The video antenna of a small drone snaps onto a tiny coaxial socket. In a crash the antenna whips about and can lift its plug off, and the picture is lost. This part keeps the plug down.

From the socket's axis, at the circuit board's top face:

- The plug is 2.6 mm across. Its top is at 2.4 mm, or 2.5 at most.
- The cable, 1.1 mm thick, leaves to one side with its centre 1.75 mm up.
- Two plated holes of 0.9 mm go through the 1.0 mm board, 5.1 mm apart, centred on the socket, on a line square to the cable.
- The antenna weighs 0.2 g. A 256 m/s² knock on its mast levers the plug up with about 1 N.

The yearly need is 20,000. The part is fitted after the plug is on.

A bridge over the plug is enough, as it only has to stop the plug from rising. I stamp it from 0.3 mm brass in a progressive die. Brass bends cleanly and takes solder.

The underside is 2.6 mm above the board. That leaves 0.2 mm over a normal plug and still 0.1 over the tallest. The bridge is 5.4 mm wide outside and open at both ends, so the cable passes out freely.

Each leg narrows from 2.6 mm to a 0.7 mm tab. Its corners measure 0.76 mm across, so it drops into the 0.9 mm hole, and it shows 0.5 mm below the board for the solder.

With 1 N in the middle of the 4.8 mm span, the bending stress is 1.2 N·mm / 0.039 mm³ = 31 MPa, far below what brass takes. The cost is in repair: changing the antenna now needs a soldering iron.

The part in CadQuery (millimetres):

```python
"""Antenna retainer."""

import cadquery as cq

BOARD_T = 1
UFL_MATED = 2.4
RETAINER_SPAN, RETAINER_W, RETAINER_H, RETAINER_T = 5.4, 2.6, UFL_MATED + 0.2, 0.3
RETAINER_TAB = 0.7
RETAINER_TAIL = 0.5


def make_antenna_retainer():
    """A bridge over the antenna's plug; its tabs are soldered into the video board."""
    opening = (
        cq.Workplane("XY")
        .box(RETAINER_SPAN - 2 * RETAINER_T, RETAINER_W, RETAINER_H, centered=(True, True, False))
        .edges("|Y and >Z")
        .fillet(RETAINER_T)
    )
    tabs = (
        cq.Workplane("XY")
        .rarray(RETAINER_SPAN - RETAINER_T, 1, 2, 1)
        .rect(RETAINER_T, RETAINER_TAB)
        .extrude(-(BOARD_T + RETAINER_TAIL))
    )
    return (
        cq.Workplane("XY")
        .box(RETAINER_SPAN, RETAINER_W, RETAINER_H + RETAINER_T, centered=(True, True, False))
        .edges("|Y and >Z")
        .fillet(2 * RETAINER_T)
        .cut(opening)
        .union(tabs)
    )


result = make_antenna_retainer()
```
